Please design the pin that carries a toothed-belt pinion and takes its torque from a coupling above. Heights are from the lower face of the lower bearing.

- Two bearings, 8 x 16 x 5 mm: 0 to 5 and 20.5 to 25.5 mm. Their inner rings reach 10.6 mm diameter; the fixed shields begin at 10.8 mm and must not rub.
- Steel pinion, bore 10 H7: 7 to 20 mm, belt pull at 13.5 mm.
- Coupling hub, bore 8 mm: 27.3 to 34.6 mm, with one M4 set screw at 31 mm. Its tenon, bored alike, reaches up to 39.1 mm into the coupling's sliding disc, which has an 11 mm hole.
- Free room ends at a cover 2.5 mm below and at the gearhead's shaft, 42.5 mm up.

At stall the pin passes 3.6 N m and the belt pulls 208 N sideways. The drive reverses at every move. The housing is closed and dry. We build 60 units a year with one pin each.

Pinion and bearings are located by shoulders, so their places do not depend on how far they are pressed. A 12 mm collar stops the pinion. Below it, a 10 mm shoulder, 0.7 mm long, stops the lower bearing and keeps the collar off its shield. The pinion's seat runs 0.5 mm past the pinion, so the upper bearing meets the pin and not the pinion.

The pinion seat is 10.03 mm for a press fit, which reverses without the play of a key. The bearing journals are 8.009 mm. The coupling seat is 7.99 mm so the hub slides on, with a flat 1 mm deep and 10 mm long for the set screw.

The flatted end is the weakest section. A 7 mm round fits inside it, and 3.6 N m gives that 16T/πd³ = 53 MPa, which 303 stainless carries. The pin is 37.8 mm long, turned from bar, with seats and journals ground.

The part in CadQuery (millimetres):

```python
"""Pinion pin. The pinion is pressed against its collar, then a bearing against each shoulder.

The solid's z = 0 is the pin's lower end, 0.5 mm below the lower bearing's lower face.
Names that end in _Z are heights in the machine, where that face lies at 5.5 mm.
"""

import cadquery as cq

LEAD_IN = 0.4
SWIVEL_BELT_Z = 19
GEARHEAD_SHAFT = (8, 14)
PINION_BEARING, PINION_BEARING_Z, PINION_LIP, PINION_END_PLAY = (8, 16, 5), (5.5, 26), (14, 1), 0.2  # lip: bore, thickness
PINION_FACE, PINION_RIM, PINION_BORE = 11, (38, 1), 10
BLOCK_Z = PINION_BEARING_Z[1]
WELL_Z = BLOCK_Z + PINION_BEARING[2] + PINION_END_PLAY + PINION_LIP[1]
COUPLING_Z = WELL_Z + 0.6
COUPLING_GRIP, COUPLING_FLAT = 10, 1  # each shaft's flat: length, depth
PIN_Z, PIN_SHOULDER, PIN_COLLAR, PIN_FITS = PINION_BEARING_Z[0] - 0.5, (10, 0.7), 12, (0.009, 0.03, -0.01)  # m5 in the bearings, s6 in the pinion, g6 in the coupling


def rod(d, z0, z1):
    """A cylinder from z0 to z1."""
    return cq.Workplane("XY", origin=(0, 0, z0)).circle(d / 2).extrude(z1 - z0)


PIN_STEPS = [(d, z - PIN_Z) for d, z in (
    (PINION_BEARING[0] + PIN_FITS[0], PINION_BEARING_Z[0] + PINION_BEARING[2]), (PIN_SHOULDER[0], PINION_BEARING_Z[0] + PINION_BEARING[2] + PIN_SHOULDER[1]),
    (PIN_COLLAR, SWIVEL_BELT_Z - PINION_FACE / 2 - PINION_RIM[1]), (PINION_BORE + PIN_FITS[1], PINION_BEARING_Z[1]),
    (PINION_BEARING[0] + PIN_FITS[0], PINION_BEARING_Z[1] + PINION_BEARING[2]), (GEARHEAD_SHAFT[0] + PIN_FITS[2], COUPLING_Z + COUPLING_GRIP))]

top = PIN_STEPS[-1][1]
pin = cq.Workplane("XY")
for (d, high), low in zip(PIN_STEPS, [0, *[z for _, z in PIN_STEPS]]):
    pin = pin.union(rod(d, low, high))

seat_end = (
    pin.edges("%CIRCLE")
    .filter(lambda e: abs(e.Center().z - PIN_STEPS[3][1]) < 0.05)
    .sort(lambda e: e.radius())[-1]
)
pin = pin.newObject([*pin.faces("<Z or >Z").edges().vals(), seat_end.val()]).chamfer(LEAD_IN)

flat = cq.Workplane("XY", origin=(GEARHEAD_SHAFT[0] / 2 - COUPLING_FLAT, 0, top - COUPLING_GRIP)).box(
    PIN_COLLAR, PIN_COLLAR, COUPLING_GRIP, centered=(False, True, False)
)
result = pin.cut(flat)
```
